Two joints of a robot's wrist are each driven by a toothed belt, and this is the pulley at the driven end. Distances are along the shaft, outward, from a plane 1 mm outside the shaft's shoulder.

- Belt: HTD 8M, 20 wide, centred at 13.5. The motor's pulley has 22 teeth, and a flange and an end plate that guide the belt. Wanted step-down: 1.27.
- Shaft: 20 mm with a 6 mm key, 16 long with round ends. The shoulder is at -1, the end at 24.5.
- On one of the two shafts the shoulder is a ball bearing's inner ring, 28.6 mm across.
- An M6 screw with a plate holds the pulley on the shaft's end.
- Torque up to 27 N m, 2,360 rpm.
- 600 a year.

22 × 1.27 gives 28 teeth, so the pulley is 69.9 mm across its tips. The belt is guided at the motor, so this pulley needs no flanges, and the belt slides on from the side.

The toothed width is 25 mm, which leaves at least 1.5 mm beside the belt. It also stands 0.5 mm beyond the shaft's end, so that the end plate clamps the pulley and not the shaft. On the inner side a collar 28 mm across and 1 mm high touches only the bearing's inner ring.

The key decides the material. 27 N m at 10 mm is 2.7 kN on 10 × 2.5 mm of flank, or 108 MPa. That would be much for soft aluminium under reversing load, so it is C45, turned, grooved on the mill, broached and blackened.

The model, in CadQuery:

```python
"""Driven pulley."""

import math
import cadquery as cq

KEYS = {19: (6, 6, 3.5, 2.8), 20: (6, 6, 3.5, 2.8), 22: (6, 6, 3.5, 2.8), 35: (10, 8, 5, 3.3)}  # DIN 6885: b, h, t1, t2

BELT_PITCH = 8
MOTOR_TEETH = 22
DRIVEN_TEETH = 28
PULLEY_WIDTH = 25
SHAFT_D = 20


def polar(r, angle):
    return r * math.cos(math.radians(angle)), r * math.sin(math.radians(angle))


def swung(spots, angle):
    """Spots turned by an angle."""
    return [polar(math.hypot(u, v), math.degrees(math.atan2(v, u)) + angle) for u, v in spots]


def pulley_radius(teeth):
    return teeth * BELT_PITCH / (2 * math.pi) - 0.686  # HTD 8M: the pitch line lies 0.686 outside the teeth


GROOVES = {MOTOR_TEETH: (0.62, 2.675, 11.3, 0.874), DRIVEN_TEETH: (0.975, 2.629, 7, 1.024)}


def groove_points(teeth):
    """A groove on +x from rim to rim: tip arc, flank, root arc, flank, tip arc."""
    rim, (drop, root, angle, tip) = pulley_radius(teeth), GROOVES[teeth]
    centre, along, normal = cq.Vector(rim - drop, 0), cq.Vector(*polar(1, angle)), cq.Vector(*polar(1, angle + 90))
    side = centre.dot(normal) + root + tip
    corner = normal * side + along * math.sqrt((rim - tip) ** 2 - side ** 2)
    tip_arc = [corner + way.normalized() * tip for way in (corner, corner.normalized() - normal, normal * -1)]
    half = [(p.x, p.y) for p in (*tip_arc, centre + normal * root)]
    return [*half, (centre.x - root, 0), *((x, -y) for x, y in half[::-1])]


def pulley_outline(teeth):
    pitch = 360 / teeth
    groove = groove_points(teeth)[::-1]
    start = swung(groove, pitch / 2)[0]
    outline = cq.Workplane("XY").moveTo(*start)
    for k in range(teeth):
        angle = pitch / 2 + k * pitch
        p = swung(groove, angle)
        following = start if k == teeth - 1 else swung(groove, angle + pitch)[0]
        outline = (
            outline
            .threePointArc(p[1], p[2])
            .lineTo(*p[3])
            .threePointArc(p[4], p[5])
            .lineTo(*p[6])
            .threePointArc(p[7], p[8])
            .threePointArc(polar(pulley_radius(teeth), angle + pitch / 2), following)
        )
    return outline.close()


width, _, _, depth = KEYS[SHAFT_D]
keyway = cq.Workplane("XY", origin=(0, 0, -1)).box(
    SHAFT_D / 2 + depth, width, PULLEY_WIDTH + 1, centered=(False, True, False)
)

result = (
    pulley_outline(DRIVEN_TEETH)
    .extrude(PULLEY_WIDTH)
    .union(cq.Workplane("XY").circle(14).extrude(-1))
    .cut(cq.Workplane("XY", origin=(0, 0, -1)).circle(SHAFT_D / 2).extrude(PULLEY_WIDTH + 1))
    .edges("%CIRCLE")
    .edges(cq.selectors.BoxSelector((-11, -11, -2), (11, 11, PULLEY_WIDTH + 1), boundingbox=True))
    .chamfer(0.5)
    .cut(keyway)
)
```
